The wheel of a toy car has a dished face with a lock nut in the middle. A cap should dress the dish and shroud the nut. Heights are from the wheel's mid-plane, outward.

- Dish: floor at 7 mm, rim at 13 mm; 30 mm across at the floor and 35 mm at the rim.
- Nut: 5.5 mm across flats, from 7 to 11 mm. The axle ends at 11.6 mm.
- Two slots in the floor, opposite each other, are 3.6 mm wide and run from 5.6 to 7.9 mm radius. Behind each, an edge at 1.2 mm height offers a catch.
- The cap goes on last, pushed in by hand without tools, and must not fly off when the car hits a wall.
- It may not stand out beyond the wheel's rim.
- Four per car, 400,000 a year.

Pushed in by hand and held for good: that means snap hooks moulded with the cap, in ABS.

The two hooks are 1.3 mm thick and reach 9.9 mm from the cap's back to their catch. To pass the slot each bends by 0.65 mm, a strain of about 1.5 × 1.3 × 0.65 / 9.9² = 1.3 %, which ABS stands for a single fitting. The barbs are square, so they hold hard, and prising the cap out would break them. To reach the nut, press each hook inward with a thin screwdriver, slanted through the window over it, and lift that side of the cap.

The face is a 31 mm disc with eight windows, which leave spokes. Two of the windows lie over the hooks, and blades of the mould reach through them to form the barbs, so no side cores are needed.

A central sleeve with a bore of about 7 mm surrounds the nut and stands on the dish's floor, which stops the cap at its depth. The sleeve's raised ring ends level with the wheel's rim.

The part in CadQuery (millimetres):

```python
"""Centre cap."""

import cadquery as cq

WALL = 1.4
SHUT_DRAFT = 3.5
DISH_FLOOR = 7
CAP_D, CAP_FACE, CAP_SPOKES, CAP_SLEEVE_D = 31, 12.4, 8, 9
HOOK_R, HOOK_T, HOOK_W, HOOK_BARB, HOOK_CATCH = 7.8, 1.3, 3.4, 0.75, 1.2  # the cap's two snap hooks, which narrow toward their barbs

sleeve, rim, back, catch = CAP_SLEEVE_D / 2, CAP_D / 2, CAP_FACE - WALL, HOOK_CATCH - 0.1

cap = (
    cq.Workplane("XZ")
    .moveTo(sleeve - 1.1, CAP_FACE + 0.6)
    .lineTo(sleeve + 2, CAP_FACE + 0.6)
    .lineTo(sleeve + 3, CAP_FACE)
    .lineTo(rim - 0.5, CAP_FACE)
    .tangentArcPoint((rim, CAP_FACE - 0.5), relative=False)
    .lineTo(rim, back - 1.2)
    .lineTo(rim - WALL, back - 1.2)
    .lineTo(rim - WALL, back)
    .lineTo(sleeve + 0.1, back)
    .lineTo(sleeve, DISH_FLOOR)
    .lineTo(sleeve - 1, DISH_FLOOR)
    .close()
    .revolve(360, (0, 0, 0), (0, 1, 0))
)

window = (
    cq.Workplane("XY", origin=(0, 0, back))
    .polyline([(rim - 2.6, 3.7), (HOOK_R - 0.05, 2.2), (HOOK_R - 0.05, -2.2), (rim - 2.6, -3.7)])
    .close()
    .extrude(WALL)
    .edges("|Z and >X").fillet(0.8)
    .edges("|Z and <X").fillet(0.5)
)
for i in range(CAP_SPOKES):
    cap = cap.cut(window.rotate((0, 0, 0), (0, 0, 1), i * 360 / CAP_SPOKES))

root, tip = HOOK_R - HOOK_T, HOOK_R + HOOK_BARB
hook_plan = (
    cq.Workplane("YX", origin=(0, 0, back))
    .center((sleeve + rim) / 2, 0)
    .rect(rim - sleeve, HOOK_W)
    .extrude(back + 2, taper=SHUT_DRAFT)
)
hook = (
    cq.Workplane("YZ")
    .polyline([(root - 0.1, back), (HOOK_R - 0.05, back), (HOOK_R + 0.05, catch), (tip, catch),
               (tip, catch - 0.5), (HOOK_R - 0.3, catch - 2.5), (root + 0.05, catch - 2.5)])
    .close()
    .extrude(HOOK_W, both=True)
    .intersect(hook_plan)
)

result = cap.union(hook).union(hook.mirror("XZ"))
```
